Design the blade for a two-bladed propeller that pushes a 50 g toy car indoors. At two per car, that makes 2,000 a year.

Radii count from the propeller's axis. The PVC hub holds each blade in a flat leg, from 11 to 12 mm out. A slit 1.1 mm wide runs through the leg and sets the pitch. It is open at the blade's leading edge, and its round closed end lies 4.35 mm from the blade's centre line. Inside the hub the motor needs everything within 7 mm kept free.

The floor is 56.7 mm below the axis, and 3 mm of that must stay clear. The motor can give the pair 0.48 mN m at 2,140 rpm.

The blade must not fly out, even if an adhesive lets go. The two in a propeller should balance without trimming. Pupils may also lift the whole car by one tip.

A 1 mm PVC strip fits the slit and bonds to the hub with solvent cement. One die cuts every blade, so a pair has the same shape and weight.

The tip lies at 52.5 mm, which leaves 4.2 mm above the floor. The blade is 8 mm wide, so its edge stops in the slit's round end. Over the last 6.5 mm it tapers to 3 mm, with rounded corners.

To keep it from flying out, the root is bent hot to a hook. The bend starts at the leg's inner face, 11 mm out, with a 1 mm inside radius, and the hook reaches in to 9 mm, 2 mm clear of the motor's space. The slit's open end lets the hooked blade slide in edgewise. Running, the blade pulls with 0.48 g × 29 mm × (224 rad/s)² = 0.7 N. If the cement lets go, the hook takes this pull, and its friction of some 0.3 × 0.7 N = 0.2 N keeps the blade, which weighs 0.005 N, from sliding out edgewise. A knock on the leading edge drives it toward the closed end. But if the knock stops the propeller, the other blade runs on toward its slit's open end at 224 rad/s × 29 mm = 6.5 m/s. It carries 0.48 g × (6.5 m/s)² / 2 = 10 mJ, and friction over 8 mm takes at most 0.2 N × 8 mm = 1.6 mJ, so a loose one flies out. At rest a loose blade can drop out, so it must be cemented again before the next run.

As drawn, the blade thus misses the need to stay in without adhesive. The middle of the hook's straight end must get a 0.8 mm hole, and the hub's leg another opposite it, for a 0.5 mm steel wire bent over at both ends. The wire stops the blade edgewise and, bent flat on the hook, stays 8.5 mm from the axis, clear of the motor's space.

Lifting the car by a tip puts 0.5 N × 40.5 mm on 8 × 1²/6 mm³, or 15 MPa, about a third of PVC's strength.

The part in build123d (millimetres):

```python
"""Propeller blade."""

from build123d import *

TRUNK_W = 24
WALL = 1
STRIP = 1
BEND_R = 1
PROP_D = 105
BLADE_W = 8
BLADE_TIP_W = 3
BLADE_TAPER = 6.5
BLADE_BLEND = 15  # from the edges into the taper
BLADE_TIP_R = 0.5
BLADE_ROOT = TRUNK_W / 2 - WALL  # the hook begins at the leg's inner face
HOOK = 1.5  # straight end of the root hook


def blade_outline(root):
    """The flat of a blade, from x = root to its tip: corners as (x, y) or (x, y, radius)."""
    tip, half = PROP_D / 2, BLADE_W / 2
    edge = [(root, half), (tip - BLADE_TAPER, half, BLADE_BLEND), (tip, BLADE_TIP_W / 2, BLADE_TIP_R)]
    return [*[(x, -y, *r) for x, y, *r in edge], *reversed(edge)]


with BuildPart() as blade:
    with BuildSketch() as flat:
        Polygon(*[corner[:2] for corner in blade_outline(BLADE_ROOT)], align=None)
        fillet(flat.vertices().group_by(Axis.X)[1], BLADE_BLEND)
        fillet(flat.vertices().group_by(Axis.X)[-1], BLADE_TIP_R)
    extrude(amount=STRIP / 2, both=True)
    with BuildSketch(Plane.XZ):
        with BuildLine():
            back = BLADE_ROOT - BEND_R - STRIP
            arc = TangentArc((BLADE_ROOT, STRIP / 2), (back, -STRIP / 2 - BEND_R), tangent=(-1, 0))
            Line(arc @ 1, arc @ 1 - Vector(0, HOOK))
            offset(amount=STRIP, side=Side.LEFT)
        make_face()
    extrude(amount=BLADE_W / 2, both=True)

result = blade.part
```
